- Needed: 20,000 a year, for a hand rivet tool. The piece wedges three jaws onto a rivet stem and pulls them back with up to 6.5 kN.
- Datum: its own front face, on the axis.
- It slides in a 16 mm bore, and that bore's flat end wall stops the front face.
- The jaws' backs form a cone of 12° a side. When closed, the jaws stand 0.5 mm ahead of the datum, where the cone is 6.8 mm across. They are 10 mm long and 9 mm across at the rear. On the thickest stem they grip 3.8 mm further back, and they open to 4.9 mm back.
- The pull rod screws in from behind with a threaded end, M13 x 1 and 13.5 mm long. Its shoulder seats 30 mm behind the datum.
- Assembly needs a hold for a spanner.
- Greased, with metal dust from the stems.

The taper must stay smooth and hard under sliding jaws, while the body around it must not crack. I choose case-hardening steel 16MnCr5, turned and bored from bar, with the taper hardened and ground.

The cone starts 7 mm wide at the mouth and opens at 12° a side to 12 mm, which gives the jaws their full travel. With friction of 0.1, 6.5 kN wedges outward with 6.5 / tan 17.7° = 20 kN. The hoop pull is 20 / 2π = 3.2 kN. On the thickest stem the wall beside the jaws averages about 2.8 mm at the spanner flats, over 5.3 mm of length, so it sees about 215 MPa.

The outside is 15.8 mm, leaving 0.2 mm of play. Behind, the M13 x 1 thread is 16.5 mm deep, longer than the rod's, so the rod's shoulder seats first. The 1.4 mm wall there carries 103 MPa. Two flats, 14 mm apart and 5 mm long, take the spanner.

CAD program (FreeCAD, mm):

```python
"""Jaw case."""

import FreeCAD as App
import Part
from FreeCAD import Vector
from math import radians, tan


def slope(angle):
    return tan(radians(angle))


FINE_PITCH = 1
CASE_D, CASE_LENGTH, CASE_MOUTH, CASE_THREAD, CASE_TAPPED = 15.8, 30, 7, 13, 16.5
CASE_BORE, CASE_FLATS, CASE_FLAT_LENGTH, TAPER = CASE_THREAD - FINE_PITCH, 14, 5, 12


def spun(profile):
    """A turned shape about X from (x, diameter) pairs, inside then outside."""
    points = [Vector(x, d / 2, 0) for x, d in profile]
    face = Part.Face(Part.makePolygon(points + points[:1]))
    return face.revolve(Vector(0, 0, 0), Vector(1, 0, 0), 360)


def case_inside():
    return [(CASE_LENGTH, CASE_BORE), ((CASE_BORE - CASE_MOUTH) / 2 / slope(TAPER), CASE_BORE), (0, CASE_MOUTH)]


def case_outside():
    return [(CASE_LENGTH, CASE_D - 0.6), (CASE_LENGTH - 0.3, CASE_D), (1.2, CASE_D), (0, CASE_D - 2.4)]


tapped = CASE_LENGTH - CASE_TAPPED
case = spun([(CASE_LENGTH, CASE_THREAD), (tapped, CASE_THREAD), (tapped, CASE_BORE), *case_inside()[1:], *case_outside()[::-1]])
flats = [
    Part.makeBox(
        2 * CASE_FLAT_LENGTH, 2, CASE_D,
        Vector(-CASE_FLAT_LENGTH, side * (CASE_FLATS / 2 + 1) - 1, -CASE_D / 2),
    )
    for side in (1, -1)
]

result = case.cut(flats)
Part.show(result)
```
